Held from turning, this screw is pushed and pulled by a press ram, over strokes of 120 to 150 mm, through a bronze nut that must turn once per 32 mm to drive two taps; it carries up to 2.3 kN and 8.3 N m, rubbing in grease at up to 0.68 m/s. The nut is 62 mm long and has four left-hand grooves, 3 mm wide along the axis, between diameters of 15.2 and 20.15 mm. Measured from the top of the gear cover, the nut starts 3 mm down and the press bed lies 207 mm down, while the 8 mm disc that holds the screw, by an 18 mm square hole, stands 5.5 mm up at the bottom of the stroke and can be set down on the cover, which has a 28 mm hole; an M8 x 1 nut with 10 mm of thread clamps the disc, and 12 screws are needed a year.

The ram's push has to spin the nut, so the thread must be steep: a 32 mm lead on a mean diameter of 17.6 mm gives 30 degrees, far above the friction angle. The screw is turned and ground from 42CrMo4, its helix and square are milled, and it is nitrided and polished to run on bronze.

Four grooves 5.15 mm wide leave lands of 2.85 mm, with 0.15 mm of play in the nut. The 12.5 mm root clears the nut's crests by 1.35 mm.

Pulled up, the weakest section is the 6.5 mm neck under the stud's thread: 2,300/33.2 = 69 MPa. The 12 mm run-out neck carries the torque at 16 x 8,300/(π x 12³) = 24 MPa.

Reaching 178 mm below the disc, it keeps 19.5 mm in the nut at the top of a 150 mm stroke, and stays 29 mm off the bed with the disc on the cover. The square is 6 mm high, less than the disc, so the nut clamps the disc against the 26 mm collar.

CAD program (FreeCAD, mm):

```python
"""Drive screw. z = 0 is the shoulder under the disc."""

import math
import FreeCAD as App
import Part
from FreeCAD import Vector

PLAY = 0.04
DISC_T = 8
SQUARE = 18
STUD_D = 8
STUD_L = 8.5
STUD_NECK_D = 6.5
SQUARE_H = DISC_T - 2
SCREW_D = 20
SCREW_ROOT_D = 12.5
SCREW_L = 178
LEAD = 32
STARTS = 4
GROOVE_W = 5.15
COLLAR_D, COLLAR_H, RUN_OUT, RUN_OUT_D, ROOT_R = 26, 2.5, 7, 12, 1.6


def rounded_rect(x0, x1, y0, y1, r):
    """A rectangular wire in XY with rounded corners."""
    k = r * (1 - math.sqrt(0.5))
    curves = [
        Part.LineSegment(Vector(x0 + r, y0, 0), Vector(x1 - r, y0, 0)),
        Part.Arc(Vector(x1 - r, y0, 0), Vector(x1 - k, y0 + k, 0), Vector(x1, y0 + r, 0)),
        Part.LineSegment(Vector(x1, y0 + r, 0), Vector(x1, y1 - r, 0)),
        Part.Arc(Vector(x1, y1 - r, 0), Vector(x1 - k, y1 - k, 0), Vector(x1 - r, y1, 0)),
        Part.LineSegment(Vector(x1 - r, y1, 0), Vector(x0 + r, y1, 0)),
        Part.Arc(Vector(x0 + r, y1, 0), Vector(x0 + k, y1 - k, 0), Vector(x0, y1 - r, 0)),
        Part.LineSegment(Vector(x0, y1 - r, 0), Vector(x0, y0 + r, 0)),
        Part.Arc(Vector(x0, y0 + r, 0), Vector(x0 + k, y0 + k, 0), Vector(x0 + r, y0, 0)),
    ]
    return Part.Wire([c.toShape() for c in curves])


def rod(d, z0, z1):
    """A cylinder on the axis, from z0 to z1."""
    return Part.makeCylinder(d / 2, z1 - z0, Vector(0, 0, z0))


def cut_helical_grooves(shape, d0, d1, width, z0, turns, radius):
    """Left-hand square grooves; the first begins on +x with its lower flank at z0."""
    path = Part.makeLongHelix(LEAD, turns * LEAD, d0 / 2, 0, True)
    profile = rounded_rect(d0 / 2, d1 / 2, 0, width, radius).rotated(Vector(0, 0, 0), Vector(1, 0, 0), 90)
    groove = Part.Wire(path.Edges).makePipeShell([profile], True, True)
    groove.translate(Vector(0, 0, z0))
    for start in range(STARTS):
        shape = shape.cut(groove.rotated(Vector(0, 0, 0), Vector(0, 0, 1), 360 * start / STARTS))
    return shape


neck = -COLLAR_H - RUN_OUT
screw = rod(SCREW_D, -SCREW_L, neck)
screw = cut_helical_grooves(screw, SCREW_ROOT_D, SCREW_D + 5, GROOVE_W, -SCREW_L - GROOVE_W - 1,
                            math.ceil(SCREW_L / LEAD), ROOT_R)

stud_top = DISC_T + STUD_L
chamfer = 0.6
half = (SQUARE - PLAY) / 2
square = Part.Face(rounded_rect(-half, half, -half, half, 1)).extrude(Vector(0, 0, SQUARE_H))

result = screw.multiFuse([
    rod(RUN_OUT_D, neck, -COLLAR_H),
    rod(COLLAR_D, -COLLAR_H, 0),
    rod(STUD_NECK_D, 0, DISC_T),
    rod(STUD_D, DISC_T, stud_top - chamfer),
    Part.makeCone(STUD_D / 2, STUD_D / 2 - chamfer, chamfer, Vector(0, 0, stud_top - chamfer)),
    square,
])
Part.show(result)
```
